At the tail of a quadcopter (300 a year) one part holds the battery socket and the video aerial between two decks 20 mm apart. From the lower deck's top face, midway between two 4 mm standoffs at y ±16 mm, x to the rear: the XT30 socket stands upright at x 8.5 with the top of its flange at z 16.5, its body is 10.2 x 5.2 x 10.5 mm with one end round, and its flange, 21.2 x 5.2 x 1.5 mm, has two 2.4 mm holes 16 mm apart. The aerial's 3.6 mm stalk enters 8 mm deep at x 21.2, z 20.2, rising rearward at 43 degrees, and its plug, under 3 mm, must pass through. Plugging pushes and pulls with 30 N, two 2.4 mm leads leave forward under the socket, the upper deck's edge runs from x 0.7 midway to 3.2 mm round each standoff, and propellers of 44.2 mm radius turn about x 0, y ±65 at the socket's height.

Upright sleeves, a keyed socket and a slanted bore in one small part suit powder printing. PA12 is tough enough for thin parts that spring.

The socket enters from below, with its leads already soldered. Pulling loads the flange, and the body, which reaches under the upper deck, can rise only by the gap there, 0.2 mm. Pushing loads two 2.2 mm tapping screws, 15 N each, and then the sleeves, which stand on the lower deck.

The face under the upper deck is at z 19.8, 0.2 mm short of the 20 mm between the decks. Prints vary by about 0.2 mm, and with the full 20 mm a tall one would hold the upper deck off its standoffs.

Printed bores vary, so nothing relies on a tight one. Each sleeve has a 4.4 mm bore, a 0.8 mm slit and three ribs that press 0.15 mm onto the standoff. The aerial's bore is 4.0 mm, with two fixed ribs and a tongue 2.6 mm wide and 7.5 mm long that presses the stalk on them. The stalk stops on a step, and a 3 mm hole behind passes the plug.

The sides keep to 3.3 mm round the standoffs, which leaves 1.5 mm to the propellers. That is tight.

The model, in build123d:

```python
"""Rear mount. The brief's datum is at x 46.5, z 9.5 here. The inlet goes in from below with its leads on: its flange takes the pull, two screws the push."""

import math
from build123d import *

FOOT_H = 2
GUARD_FLOOR, ARM_T, PLATE_T, STANDOFF_L = 2, 3.5, 2, 20
ARM_Z = FOOT_H + GUARD_FLOOR
MAIN_Z = ARM_Z + ARM_T
DECK_Z = MAIN_Z + PLATE_T
TOP_Z = DECK_Z + STANDOFF_L
MID_X, MID_Y = 12.5, 21  # lobes of the upper deck further forward
END_X, END_Y = 46.5, 16  # the two standoffs
LOBE_R = 3.2
STANDOFF_D = 4
PRINT_PLAY, RIB_R, RIB_L, RIB_GRIP, SPRING_SLIT = 0.2, 0.6, 3, 0.15, 0.8
RIB_OUT = RIB_R - RIB_GRIP
SLEEVE_D, MOUNT_BACK, MOUNT_BACK_W, MOUNT_FLOOR = 6.4, 63.3, 20, 21.5
INLET_X = 55
INLET_Z = 26
INLET_L = 10.2
INLET_W = 5.2
INLET_H = 10.5
INLET_PROUD = 2.4
FLANGE_T = 1.5
FLANGE_PITCH = 16
TAPPING_L = 6.5
PILOT_D = 1.8
BOSS_X, BOSS_Z, BOSS_D, BOSS_L, AERIAL_ANGLE = 67.7, 29.7, 7, 11, 43
TONGUE_W, TONGUE_L, TONGUE_RIB_L, STALK_GRIP = 2.6, 7.5, 1.5, 0.12  # the tongue takes up the grip of all three ribs
STALK_D = 3.6
STALK_IN = 8
PLUG_WAY = 3
ON_FLOOR = (Align.CENTER, Align.CENTER, Align.MIN)
HANGING = (Align.CENTER, Align.CENTER, Align.MAX)


def polar(r, angle, x=0, y=0):
    return x + r * math.cos(math.radians(angle)), y + r * math.sin(math.radians(angle))


def contour(circles):
    """An outline of lines and arcs drawn anticlockwise round circles (x, y, r); a negative r is a hollow, 0 a corner."""
    runs = []
    for (x0, y0, r0), (x1, y1, r1) in zip(circles, circles[1:] + circles[:1]):
        heading = math.degrees(math.atan2(y1 - y0, x1 - x0) - math.asin((r1 - r0) / math.hypot(x1 - x0, y1 - y0)))
        runs.append((polar(r0, heading - 90, x0, y0), polar(r1, heading - 90, x1, y1), heading, r1))
    with BuildSketch() as sketch:
        with BuildLine():
            for (start, end, heading, r), following in zip(runs, runs[1:] + runs[:1]):
                Line(start, end)
                if r:
                    TangentArc(end, following[0], tangent=polar(1, heading))
        make_face()
    return sketch.sketch


def both_sides(circles):
    """The circles of the +y half, tail to nose, followed by their mirror images."""
    return circles + [(x, -y, r) for x, y, r in reversed(circles) if y]


def both_ends(circles):
    """The circles of the rear quarter, followed by their mirror images at the front."""
    return circles + [(-x, y, r) for x, y, r in reversed(circles) if x]


def top_outline(grow=0):
    quarter = [(87.2, 0, -40), (END_X, END_Y, LOBE_R), (33.5, 44.5, -28), (MID_X, MID_Y, LOBE_R), (0, 30.5, -12)]
    return contour([(x, y, r + grow) for x, y, r in both_sides(both_ends(quarter))])


def grip_rib(height):
    """Upright, with a lead-in at each end."""
    with BuildPart() as rib:
        Cylinder(RIB_R, height, align=ON_FLOOR)
        chamfer(rib.edges().filter_by(GeomType.CIRCLE), RIB_GRIP + PRINT_PLAY + 0.05)
    return rib.part


def inlet_outline(grow=0):
    """The XT30's keyed section: one end round, one square."""
    with BuildSketch() as outline:
        Rectangle(INLET_W + 2 * grow, INLET_L + 2 * grow)
        fillet(outline.vertices().group_by(Axis.Y)[0], 2.2 + grow)
    return outline.sketch


def flange_outline(grow=0):
    with BuildSketch() as outline:
        SlotCenterToCenter(FLANGE_PITCH, INLET_W + 2 * grow, rotation=90)
    return outline.sketch


def aerial_plane():
    """On the end of the rear mount's boss, with z along the video aerial."""
    run, rise = polar(1, AERIAL_ANGLE)
    return Plane((BOSS_X, 0, BOSS_Z), x_dir=(0, 1, 0), z_dir=(run, 0, rise))


front, crown = END_X - 1.5, INLET_Z + INLET_H - INLET_PROUD
crown_x, crown_y = INLET_W / 2 + 0.9, INLET_L / 2 + 0.9
rib, tongue_rib, stalk_ribs = grip_rib(RIB_L), grip_rib(TONGUE_RIB_L), STALK_D / 2 + RIB_R - STALK_GRIP
with BuildPart() as mount:
    with BuildSketch(Plane.XY.offset(MOUNT_FLOOR)):
        add(contour(both_sides([(MOUNT_BACK, MOUNT_BACK_W / 2, 0), (END_X, END_Y, SLEEVE_D / 2 + 0.1), (front, END_Y - 6, 0)])))
    extrude(amount=crown - MOUNT_FLOOR)
    for side in (1, -1):  # the hipped roof
        split(bisect_by=Plane((INLET_X + side * crown_x, 0, crown), z_dir=(side * 0.62, 0, 1)), keep=Keep.BOTTOM)
        split(bisect_by=Plane((INLET_X, side * crown_y, crown), z_dir=(0.17, side * 0.45, 1)), keep=Keep.BOTTOM)
    with BuildSketch(Plane.XY.offset(TOP_Z - PRINT_PLAY)):  # a tall print mustn't lift the upper deck
        add(top_outline(0.2))
    extrude(amount=10, mode=Mode.SUBTRACT)
    with Locations(*[Pos(END_X, side * END_Y, DECK_Z) * Rot(0, 0, -side * 60) for side in (1, -1)]):  # slit sleeves that grip the standoffs
        Cylinder(SLEEVE_D / 2, MOUNT_FLOOR - DECK_Z, align=ON_FLOOR)
        Cylinder(STANDOFF_D / 2 + PRINT_PLAY, STANDOFF_L + 1, align=ON_FLOOR, mode=Mode.SUBTRACT)
        Box(SLEEVE_D, SPRING_SLIT, MOUNT_FLOOR - DECK_Z - 1, align=(Align.MIN, Align.CENTER, Align.MIN), mode=Mode.SUBTRACT)
        with PolarLocations(STANDOFF_D / 2 + RIB_OUT, 3, 60):
            add(rib)
    with Locations(aerial_plane()):
        Cylinder(BOSS_D / 2, BOSS_L, align=HANGING)
        Cylinder(STALK_D / 2 + PRINT_PLAY, STALK_IN, align=HANGING, mode=Mode.SUBTRACT)
        Cylinder(PLUG_WAY / 2, BOSS_L + 5, align=HANGING, mode=Mode.SUBTRACT)  # the aerial's plug passes; its stalk stops on the step
        with GridLocations(TONGUE_W + SPRING_SLIT, 1, 2, 1):  # a sprung tongue underneath presses the stalk on two fixed ribs
            Box(SPRING_SLIT, BOSS_D, TONGUE_L, align=(Align.CENTER, Align.MAX, Align.MAX), mode=Mode.SUBTRACT)
    with Locations(aerial_plane().offset(-RIB_L)), PolarLocations(stalk_ribs, 2, 45, 180):
        add(rib)
    with Locations(aerial_plane().offset(-TONGUE_RIB_L)), Locations((0, -stalk_ribs)):
        add(tongue_rib)
    with BuildSketch(Plane.XY.offset(INLET_Z)), Locations((INLET_X, 0)):
        add(inlet_outline(PRINT_PLAY))
    extrude(amount=INLET_H, mode=Mode.SUBTRACT)
    with BuildSketch(Plane.XY.offset(INLET_Z)), Locations((INLET_X, 0)):  # well for the flange
        add(flange_outline(PRINT_PLAY))
    extrude(amount=MOUNT_FLOOR - INLET_Z, mode=Mode.SUBTRACT)
    with Locations((INLET_X, 0, INLET_Z)), GridLocations(1, FLANGE_PITCH, 1, 2):
        Cylinder(PILOT_D / 2, TAPPING_L - FLANGE_T + 0.6, align=ON_FLOOR, mode=Mode.SUBTRACT)
    with BuildSketch(Plane.XY.offset(MOUNT_FLOOR)):  # open way for the battery leads
        Polygon((INLET_X, 4.2), (front - 1, 2), (front - 1, -10), (INLET_X - 3, -4.2), (INLET_X, -4.2), align=None)
    extrude(amount=INLET_Z - FLANGE_T - MOUNT_FLOOR + 1, mode=Mode.SUBTRACT)

result = mount.part
```
